Needed: the wheel of the last compound gear in a wing servo, 10,000 a year. It drives a pinion fixed in its centre. Datum: the wheel's back face, z forward.

- Driven by a case-hardened pinion of 9 teeth, module 0.3, 20°, profile shift +0.5. Its axis is 5.55 mm away and its teeth run from z = −0.3 to 2.3 mm. Ratio at least 3:1.
- The centre pinion has 9 teeth, module 0.4, shift +0.5, turned down to 4.01 mm over the tips. It enters from the front and is case-hardened.
- Torque through that joint: 0.34 N m at stall, a third of it lasting, in both directions without slip.
- Room: 8.9 mm between the case walls. A 3 mm shaft passes 6.05 mm from the axis. Other gears lie at z = −0.3 and 2.5 mm.
- Greased; 180 rpm.

The joint decides this wheel. At stall it carries 340 / 1.8 = about 190 N near the middle of the centre pinion's teeth, in either direction. Rather than trust a plain press, I broach the bore with the form of those nine teeth, 0.01 mm tight on flanks and tips, so each tooth takes about 21 N. The grooves reach 4.0 mm diameter and the bore between them is 3.2 mm. A lead-in at the front guides the pinion.

Outside are 28 teeth of module 0.3 with a shift of −0.5, for 3.1:1. They measure 8.7 mm over the tips, which leaves 0.1 mm to each wall and 0.2 mm to the passing shaft.

The mesh carries 340 / 4.2 = 81 N, so the face is 2.2 mm wide, with 0.3 mm free at each side. 16MnCr5 is turned, broached and hobbed while soft, then case-hardened.

CAD program (CadQuery, mm):

```python
"""Fourth wheel."""

import math
import cadquery as cq

FINE, COARSE = 0.3, 0.4  # modules: this wheel's, and its centre pinion's
SLOW_THINNING = 0.007
WHEEL_4 = (FINE, 28, -0.5, SLOW_THINNING)  # module, teeth, shift, thinning
PINION_4 = (COARSE, 9, 0.5, SLOW_THINNING)
FACE_4 = 2.2
PRESSURE_ANGLE, DEDENDUM, HOB_TIP_R = 20, 1.25, 0.2  # the last two in modules
TIP_RELIEF, LARGEST_TIP = 0.1, 8.9  # off a pinion's diameter, for a land on its tips; a cap on tip diameters, which this wheel does not reach: at 8.9 it would touch the walls
GEAR_EDGE = 0.1
PRESS = 0.01  # interference of pins, bearings and splines
HALF_TOOTH = 180 / WHEEL_4[1]


def polar(radius, angle):
    return radius * math.cos(angle), radius * math.sin(angle)


def tip_diameter(module, teeth, shift):
    return min(module * (teeth + 2 + 2 * shift) - (TIP_RELIEF if shift > 0 else 0), LARGEST_TIP)


def involute(module, teeth, shift, thinning):
    """The outline of a hobbed spur gear, with a tooth on +x: involute flanks, and the root fillets that the hob's rounded tip leaves."""
    angle, step = math.radians(PRESSURE_ANGLE), 2 * math.pi / teeth
    pitch_r, tip_r, hob_r = module * teeth / 2, tip_diameter(module, teeth, shift) / 2, module * HOB_TIP_R
    base_r, sunk = pitch_r * math.cos(angle), module * (DEDENDUM - shift) - hob_r
    half = (module * (math.pi / 2 + 2 * shift * math.tan(angle)) - thinning) / 2

    def on_fillet(lean):
        rolled = sunk * math.tan(lean)
        out, aside = pitch_r - sunk - hob_r * math.cos(lean), rolled + hob_r * math.sin(lean)
        return math.hypot(out, aside), (half + sunk * math.tan(angle) + hob_r / math.cos(angle) + rolled) / pitch_r - math.atan2(aside, out)

    def on_flank(radius):
        roll = math.acos(base_r / radius)
        return radius, half / pitch_r + math.tan(angle) - angle - math.tan(roll) + roll

    flank = [on_fillet(math.radians(lean)) for lean in (0, 25, 45, 58)] + [on_flank(base_r + (tip_r - base_r) * k / 6) for k in range(1, 7)]
    (root_r, at_root), (_, at_tip) = flank[0], flank[-1]
    outline = cq.Workplane("XY").moveTo(*polar(root_r, -at_root))
    for here in (k * step for k in range(teeth)):
        outline = (
            outline
            .spline([polar(r, here - a) for r, a in flank[1:]], includeCurrent=True)
            .threePointArc(polar(tip_r, here), polar(tip_r, here + at_tip))
            .spline([polar(r, here + a) for r, a in flank[-2::-1]], includeCurrent=True)
            .threePointArc(polar(root_r, here + step / 2), polar(root_r, here + step - at_root))
        )
    return outline.close()


module, teeth, shift, thinning = PINION_4
hub_bore = module * (teeth + 1)  # over the grooves
spline_bore = module * (teeth - 1)

# The section of a hard wheel's bore: its pinion's teeth, tight on their flanks and tips.
spline = (
    involute(module, teeth, shift, thinning + PRESS)
    .extrude(FACE_4)
    .rotate((0, 0, 0), (0, 0, 1), -HALF_TOOTH)
    .intersect(cq.Workplane("XY").circle(hub_bore / 2).extrude(FACE_4))
)

result = (
    involute(*WHEEL_4)
    .extrude(FACE_4)
    .faces(">Z")
    .workplane(origin=(0, 0, 0))
    .cskHole(spline_bore, hub_bore + 2 * GEAR_EDGE, 90)
    .cut(spline)
)
```
